Two flexible hoses carry cold air from the sloping top of a portable air conditioner. Each is pushed by hand on to this part, and pulled about as the user aims it.

Measured from the centre of the outlet hole, on the panel's outer face:
- The hole is 136 mm across, in 1 mm painted steel, and must not be narrowed.
- The next outlet, with the same part, is 175 mm away. Other screw heads begin 90 mm out.
- The hose has a stretchy cuff of 144 mm bore, 18 mm long. Outside it is 155 mm across and weighs 350 g.
- The panel is open from behind while this part is fitted, and can be drilled to suit. No fixings should show.
- The air is at 15 °C and damp.

With two to a machine, we need 1,200 a year.

A round part with a hose seat, 1,200 times a year, suits injection moulding. ABS is tough enough and does not mind damp. The wall is about 2.5 mm thick, and a little more at the bead.

The foot is 172 mm across, which leaves 3 mm to its neighbour. It rises 20 mm to a shoulder, where the hose stops. Above it the seat is 147 mm across, so the cuff stretches by 2% and grips. A bead 0.7 mm high, 40 mm up, stands just past the cuff's end and keeps it from creeping off. The bead is an undercut, so the mould has two slides. The bore is about 142 mm, wider than the hole.

Three bosses inside the foot, on a 76 mm radius, take tapping screws from behind the panel, so none shows. Their centres are 8 mm outside the hole's edge. Ribs of 2 mm tie them to the skirt, and their holes taper for draft.

The model, in FreeCAD:

```python
"""Hose collar."""

import math

import FreeCAD as App
import Part
from FreeCAD import Vector

COLLAR_D, COLLAR_SHOULDER, COLLAR_SEAT, COLLAR_H, COLLAR_WALL, COLLAR_BOSS_R = 172, (160, 20), 147, 42, 2.5, 76
BEAD_H, BEAD_Z = 0.7, 40  # a bead on the collar that the hose's cuff hooks behind
Z_AXIS = Vector(0, 0, 1)


def turned(*profile):
    """A round body from its half section of (radius, z)."""
    points = [Vector(r, 0, z) for r, z in profile]
    return Part.Face(Part.makePolygon(points + points[:1])).revolve(Vector(), Z_AXIS, 360)


def collar_body(inset=0):
    """The hose collar, filled; inset gives the core under it."""
    (shoulder, step), seat = COLLAR_SHOULDER, COLLAR_SEAT / 2 - inset
    top = [(seat + 0.2, step - inset), (seat - 0.2, COLLAR_H)] if inset else [(seat, step), (seat, BEAD_Z - 1.5), (seat + BEAD_H, BEAD_Z), (seat - 0.2, COLLAR_H)]
    body = turned((0, 0), (COLLAR_D / 2 - inset, 0), (COLLAR_D / 2 - inset - 0.05, 1.5), (shoulder / 2 - inset, step - (inset or 0.5)), *top, (0, COLLAR_H))
    if inset:
        edges = [e for e in body.Edges if isinstance(e.Curve, Part.Circle) and abs(e.Curve.Center.z - (step - inset)) < 0.01]
        body = body.makeFillet(0.7, edges)
    return body


def boss_outline(z, grow=0):
    """A round boss with its tie towards the skirt, grown all round."""
    r, half, end = 3.5 + grow, 1 + grow, COLLAR_D / 2 - COLLAR_BOSS_R + grow
    neck = math.sqrt(r**2 - half**2)
    a, b, c, d = Vector(end, -half, z), Vector(neck, -half, z), Vector(neck, half, z), Vector(end, half, z)
    return Part.Wire([
        Part.LineSegment(a, b).toShape(),
        Part.Arc(b, Vector(-r, 0, z), c).toShape(),
        Part.LineSegment(c, d).toShape(),
        Part.LineSegment(d, a).toShape(),
    ])


def at_bosses(shape):
    """Copies of a shape at the three screw bosses."""
    first = shape.translated(Vector(COLLAR_BOSS_R, 0, 0))
    return [first.rotated(Vector(), Z_AXIS, angle) for angle in (0, 120, 240)]


# screw bosses tied to the skirt
boss_h = COLLAR_SHOULDER[1] - 1
boss = Part.makeLoft([boss_outline(0), boss_outline(boss_h, boss_h * math.tan(math.radians(0.7)))], True, False)
screw_hole = Part.makeCone(1.45, 1.28, COLLAR_SHOULDER[1] - COLLAR_WALL)

# the bosses are left standing where the core is cut away
core = collar_body(COLLAR_WALL).cut(at_bosses(boss))
result = collar_body().cut(core).cut(at_bosses(screw_hole))
Part.show(result)
```
